- Upper half of a fairing round a drone's tail boom, just behind the wing.
- Datum: the boom's axis, at the front joint. The piece reaches 316 mm aft.
- Front: meets another fairing, about 55 mm half width and 41 mm high.
- Rear: meets the removable boom's skin, 51 mm half width and 39 mm high, across a gap of 0.3 mm. A stop in the wing ends the boom's travel before the gap closes.
- Below: a matching lower half, joined at the height of the axis.
- Inside: a 50 mm carbon tube on the axis, which must not be touched.
- Glued inside: a band that laps the front joint by 12 mm, and a 3 mm plate across the fairing, 284 mm aft, which holds a plug socket.
- At the rear, a 6 mm thick former on the boom slides 3 mm into the fairing. Its outline lies 0.6 mm inside the boom's surface.
- Loads: air flow, handling, and some bending when the boom flexes.
- Each aircraft has two, so 120 a year.

The fairing carries no flight load of its own, but it must fit several neighbours. PA12 powder printing gives the changing oval and the stepped rear seat in one piece, without a tool.

The wall is 1.2 mm. The joint lies at the height of the axis, where the oval is widest. The shell therefore drops on from above and has no inward lip.

The last 6 mm are opened out inside, which thins the wall there to 0.9 mm. This is the seat for the boom's former. It has about 0.1 mm of play round the edge, so the former steadies the joint. A powder print of this width can come out 0.3 mm narrow, which is more than the 0.2 mm of play across it, so each seat is tried on a former and sanded where it binds. The seat is 3 mm deeper than the former needs, so the former never reaches its end. The boom's skin comes closer, to 0.3 mm from the fairing's rear edge, and it is the stop in the wing that keeps the two apart.

The front edge is plain and is glued to the fairing ahead and to the band inside. Inside, the shell stands well clear of the tube, 13 mm or more, even at the crown.

The part in CadQuery (millimetres):

```python
"""Saddle back. Y runs aft and Z up; the boom's axis is x = z = 0, and the front joint lies at y = 484."""

import math
import cadquery as cq

SKIN = 0.8
THIN_SKIN = 0.5  # of the removable boom
PROUD = 0.4
GLUE = 0.1
PLY_THICK = 6
SADDLE_YS = (-80, 156, 484, 800)
SADDLE = [(SADDLE_YS[0] - 10, 52, 41, 69), (-45, 52, 41, 69), (30, 58, 41, 70), (156, 58, 42, 70), (300, 57, 42, 69), (520, 54, 40, 65),
          (750, 51, 39, 60), (SADDLE_YS[3] + 10, 51, 39, 60)]


def even(rows, count):
    """Rows at even steps, on curves that pass through the given ones and never overshoot them."""
    steps = [math.hypot(b[0] - a[0], max(abs(v - u) for u, v in zip(a[1:], b[1:]))) for a, b in zip(rows, rows[1:])]
    rates = [[(v - u) / h for u, v in zip(a, b)] for a, b, h in zip(rows, rows[1:], steps)]
    slopes = [rates[0], *([2 * p * q / (p + q) if p * q > 0 else 0 for p, q in zip(a, b)] for a, b in zip(rates, rates[1:])), rates[-1]]
    run, out = [0], []
    for h in steps:
        run.append(run[-1] + h)
    for i in range(count):
        s = i * run[-1] / (count - 1)
        k = min(sum(r <= s for r in run), len(steps)) - 1
        t, h = (s - run[k]) / steps[k], steps[k]
        out.append(tuple((1 + 2 * t) * (1 - t) ** 2 * a + t * (1 - t) ** 2 * h * p + t * t * (3 - 2 * t) * b + t * t * (t - 1) * h * q
                         for a, b, p, q in zip(rows[k], rows[k + 1], slopes[k], slopes[k + 1])))
    return out


def inside(rows, wall):
    """The rows (y, sizes across) that lie one wall further in; a closed nose moves back by the wall."""
    out = []
    for k, row in enumerate(rows):
        a, b = rows[max(k - 1, 0)], rows[min(k + 1, len(rows) - 1)]
        slopes = [(v - u) / (b[0] - a[0]) for u, v in zip(a[1:], b[1:])]
        steep = max(sum(slopes) / len(slopes), 0)
        back = wall * steep / math.hypot(1, steep)
        out.append((row[0] + back, *(size - wall * math.hypot(1, s) + s * back for size, s in zip(row[1:], slopes))))
    return out


def arch(y, half, high):
    """Half a section across Y, from +x over the crown (or under the keel) to -x."""
    step = math.pi / 12
    points = [cq.Vector(half * math.cos(k * step), y, high * math.sin(k * step)) for k in range(13)]
    ways = [cq.Vector(0, 0, way * high * step) for way in (1, -1)]
    return cq.Edge.makeSpline(points, tangents=ways, parameters=list(range(13)), scale=False)


def oval(y, half, high, deep):
    return cq.Wire.assembleEdges([arch(y, half, high), arch(y, half, -deep)])


def saddle_body(wall):
    return cq.Workplane(obj=cq.Solid.makeLoft([oval(*row) for row in inside(even(SADDLE, 28), wall)]))


def make_saddle_back():
    """The fairing's upper half behind the wing, with a seat for the rear boom's former."""
    y0, y1 = SADDLE_YS[2] + GLUE / 2, SADDLE_YS[3]
    slab = cq.Workplane().box(1000, y1 - y0, 500, centered=(True, False, False)).translate((0, y0, GLUE / 2))
    rim = oval(SADDLE_YS[3] - PLY_THICK, *(size - THIN_SKIN for size in SADDLE[-1][1:]))
    seat = cq.Workplane(obj=cq.Solid.extrudeLinear(rim, [], cq.Vector(0, 30, 0)))
    return saddle_body(-PROUD).intersect(slab).cut(saddle_body(SKIN)).cut(seat)


result = make_saddle_back()
```
